- A fixing point under a spraying drone's tank; four of them carry the plate with the pumps.
- The tank's floor is flat there, HDPE 3 mm thick, and must not be pierced.
- The plate lies level below the floor, no more than 15 mm away. Screw heads 2.2 mm high stand on top of it.
- An M5 screw comes up through the plate, on the boss's axis, and reaches 8 mm beyond it. It is undone for service.
- Worst pull on one boss: 35 N downward, on a hard landing, with vibration from the pumps.
- Wet with spray and wash water.
- 6,000 a year.

Since the wall may not be pierced, the boss has to be joined to its surface. HDPE hardly takes glue but welds well to itself, so the boss is HDPE too, and round, so that it can be spin-welded.

Its height follows from the screw. A heat-set M5 insert 8 mm long goes into a 6.4 mm hole 10 mm deep, which leaves room for melted plastic. A further 2 mm of floor keeps the hole blind. That makes 12 mm, well clear of the screw heads on the plate. A 6 mm hole would be 0.4 mm too tight: a common M5 insert is about 7 mm across its knurls, and its plain tip wouldn't enter 6 mm to guide it in straight.

At 30 mm diameter the weld has 707 mm², so 35 N pulls on it with 0.05 MPa. The 11.5 mm of plastic round the insert keeps its heat and pull away from the edge. A 1 mm chamfer breaks the lower rim. The shape is plain, so it is turned from bar and needs no mould.

The model, in CadQuery:

```python
"""Tank boss, drawn upside down: the face welded to the tank is at z = 0, and +z points down to the plate."""

import cadquery as cq

TANK_BOSS_D = 30
TANK_PAD_H = 12
INSERT_D = 6.4  # the hole for an M5 insert, about 7 across its knurls
INSERT_HOLE = 10

result = (
    cq.Workplane("XY")
    .circle(TANK_BOSS_D / 2)
    .extrude(TANK_PAD_H)
    .faces(">Z")
    .edges()
    .chamfer(1)
    .faces(">Z")
    .workplane()
    .hole(INSERT_D, INSERT_HOLE)
)
```
